Rear housing and cylinder of an air-switched magnetic gripper. Heights in mm from the rear face; the ports face −y.
- Front half: 30 square with 2.6 corner chamfers, joins at 46.2. Its spigot is 21.9 across and 2 long; a 23 x 1 O-ring seals the joint.
- Piston: guide bands and seal for a 22 bore; rests on a floor at 13.2.
- Steel disc, 7 x 1, on the axis, its face 0.2 below that floor.
- Two M4 x 50 cap screws at (−11, −11) and (11, 11), heads below the rear face, tips at 54.4.
- Dowel 3 x 8 at (11, −11), standing 3 proud of the joint.
- G1/8 thread in the rear, 7 deep; G1/8 port at 7.5, 6.5 of thread.
- M4 threads on the other three sides at 7.7, 6 either side of centre.
- 6 bar, 9 bar proof; 7.6 cm³ must leave in 0.08 s.
- Two million strokes; 3,000 a year.

The sides match the front half if both come from one extruded section, so I saw aluminium 6061-T6 extrusion to 46.2 mm and mill, bore and tap it. Hard anodising lets the piston run directly in the 22 mm bore. The wall at the flats is 4 mm, and hoop stress at 9 bar is only 0.9 × 11/4 = 2.5 MPa.

The bore opens through a 30 degree lead-in, so the seal isn't cut. A counterbore 0.8 mm deep squeezes the joint's O-ring by 20%. Two corner reliefs, 4.4 mm deep, sink the 4 mm screw heads.

The side port is blind and keeps 0.84 mm to the rear thread and to the bore's floor. A 0.9 mm hole joins it to the floor at y = −6.4. At an effective 160 m/s, 7.6 cm³ leaves through its 0.64 mm² in about 0.075 s; this needs a test.

The model, in CadQuery:

```python
"""Body."""

from math import radians, tan
import cadquery as cq

G18 = (9.728, 0.907, 8.8, 10.2)  # ISO 228 G1/8
M4 = (4, 0.7, 3.3, 4.4)  # ISO 261
G18_LEAD = 1.4  # a bottoming tap runs this far past the full thread, and the hole as far again
DRILL_POINT = 140
FLAT_POINT = 180
LEAD_ANGLE = 30  # to the axis, of the bore's mouth
LEAD_IN, SHORT_LEAD_IN = 0.4, 0.3
EDGE = 0.2
WIDTH = 30
CORNER = 2.6
HOUSING_L = 61.4
BODY_L = 46.2
MOUNT_THREAD = 7  # full G1/8 thread in the rear face
HOLDER_ALONG, HOLDER_ACROSS = 46, 12  # M4 pattern of the side holders
HOLDER_THREAD, HOLDER_DEPTH = 6, 7.05
HOLDER_SIDES = [(1, 0), (0, 1), (-1, 0)]  # outward normals
BODY_HOLDER_Z = (HOUSING_L - HOLDER_ALONG) / 2
PORT_SIDE = (0, -1)
BODY_PORT_Z = 7.5
BODY_PORT_THREAD = 6.5  # full thread, blind
THROTTLE_D, THROTTLE_MOUTH = 0.9, 2  # meters the rear chamber's air in and out
THROTTLE_Y = -6.4  # through the bore's floor, beyond the rear port's thread
TIE_OFFSET = 11
TIE_SPOTS = [(-TIE_OFFSET, -TIE_OFFSET), (TIE_OFFSET, TIE_OFFSET)]
RELIEF_R, RELIEF_DEPTH = 4.5, 4.4
TIE_HOLE_D = 4.3
DOWEL_SPOT = (TIE_OFFSET, -TIE_OFFSET)  # brings both ports to one side
DOWEL_D = 3
DOWEL_SEAT = 5
DOWEL_REAM_D = 3.02  # leaves room for retaining compound
DOWEL_DRILL_D, DOWEL_DRILL_DEPTH = 2.8, 6
BORE_D, FLOOR_Z, BORE_LEAD = 22, 13.2, 0.8
SEAM_RING_ID, SEAM_CORD, SEAM_SEAT_DEPTH = 23, 1, 0.8  # squeezed 11 to 28%
SEAM_SEAT_D = SEAM_RING_ID + 2 * SEAM_CORD
KEEPER_D, KEEPER_T = 7, 1
SUNK = 0.2  # the keeper, the steel disc on the axis, lies this far below the bore's floor
GLUE_PLAY = 0.1
KEEPER_SEAT_D, KEEPER_SEAT_DEPTH = KEEPER_D + 2 * GLUE_PLAY, KEEPER_T + SUNK


def half_section(points):
    """The section of a round piece about Z, from (radius, z) corners."""
    return cq.Workplane("XZ").polyline(points).close()


def point_length(d, angle=DRILL_POINT):
    return 0 if angle == FLAT_POINT else d / 2 / tan(radians(angle / 2))


def blind_hole(d, depth, mouth=None, angle=DRILL_POINT):
    """The room that a drill leaves below z = 0."""
    rim = [(mouth / 2, 0), (d / 2, (d - mouth) / 2)] if mouth else [(d / 2, 0)]
    points = [(0, 0), *rim, (d / 2, -depth), (0, -depth - point_length(d, angle))]
    return half_section(points).revolve(360, (0, 0, 0), (0, 1, 0))


def tapped_hole(thread, length, depth, angle=DRILL_POINT):
    """The room of a blind thread below z = 0, with its core hole."""
    major, _, core, mouth = thread
    return blind_hole(major, length, mouth, FLAT_POINT).union(blind_hole(core, depth, angle=angle))


def g18_depth(length):
    """How deep the core hole goes for that length of full G1/8 thread."""
    return length + 2 * G18_LEAD


def g18_hole(length):
    return tapped_hole(G18, length, g18_depth(length), FLAT_POINT)


def side_plane(side, z):
    """A long side of the housing, with its origin on the centre line at height z."""
    x, y = side
    return cq.Plane(origin=(x * WIDTH / 2, y * WIDTH / 2, z), xDir=(-y, x, 0), normal=(x, y, 0))


body = cq.Workplane("XY").rect(WIDTH, WIDTH).extrude(BODY_L).edges("|Z").chamfer(CORNER)

# Corner reliefs for the screws' heads
reliefs = (
    cq.Workplane("XY")
    .pushPoints([(x + way * RELIEF_R, y + way * RELIEF_R) for (x, y), way in zip(TIE_SPOTS, (-1, 1))])
    .rect(4 * RELIEF_R, 4 * RELIEF_R)
    .extrude(RELIEF_DEPTH)
    .edges("|Z")
    .fillet(RELIEF_R)
)
body = body.cut(reliefs).faces("<Z or >Z").edges().chamfer(EDGE)

# Bore, the seal's lead-in and the seat of the seam O-ring
seat_z = BODY_L - SEAM_SEAT_DEPTH
bore = [(0, FLOOR_Z), (BORE_D / 2, FLOOR_Z), (BORE_D / 2, seat_z - BORE_LEAD),
        (BORE_D / 2 + BORE_LEAD * tan(radians(LEAD_ANGLE)), seat_z),
        (SEAM_SEAT_D / 2, seat_z), (SEAM_SEAT_D / 2, BODY_L), (0, BODY_L)]
body = body.cut(half_section(bore).revolve(360, (0, 0, 0), (0, 1, 0)))
keeper_seat = blind_hole(KEEPER_SEAT_D, KEEPER_SEAT_DEPTH, KEEPER_SEAT_D + 2 * SHORT_LEAD_IN, FLAT_POINT)
body = body.cut(keeper_seat.translate((0, 0, FLOOR_Z)))

# Rear port and its way to the bore's floor
body = body.cut(g18_hole(BODY_PORT_THREAD).val().moved(side_plane(PORT_SIDE, BODY_PORT_Z).location))
throttle = blind_hole(THROTTLE_D, FLOOR_Z - BODY_PORT_Z, THROTTLE_MOUTH)
body = body.cut(throttle.translate((0, THROTTLE_Y, FLOOR_Z)))

# Mounting threads
body = body.cut(g18_hole(MOUNT_THREAD).rotate((0, 0, 0), (1, 0, 0), 180))
holder_hole = tapped_hole(M4, HOLDER_THREAD, HOLDER_DEPTH).val()
for side in HOLDER_SIDES:
    body = body.cut(
        cq.Workplane(side_plane(side, BODY_HOLDER_Z))
        .rarray(HOLDER_ACROSS, 1, 2, 1)
        .eachpoint(lambda loc: holder_hole.moved(loc), True)
    )

# Screws and dowel
body = body.cut(cq.Workplane("XY").pushPoints(TIE_SPOTS).circle(TIE_HOLE_D / 2).extrude(BODY_L))
body = (
    body.edges("%CIRCLE")
    .filter(lambda e: abs(2 * e.radius() - TIE_HOLE_D) < 1e-4 and abs(e.Center().z - RELIEF_DEPTH) < 1e-4)
    .chamfer(SHORT_LEAD_IN)
)
dowel_top = (*DOWEL_SPOT, BODY_L)
body = body.cut(blind_hole(DOWEL_DRILL_D, DOWEL_DRILL_DEPTH).translate(dowel_top))
body = body.cut(blind_hole(DOWEL_REAM_D, DOWEL_SEAT, DOWEL_D + 2 * LEAD_IN, FLAT_POINT).translate(dowel_top))

result = body
```
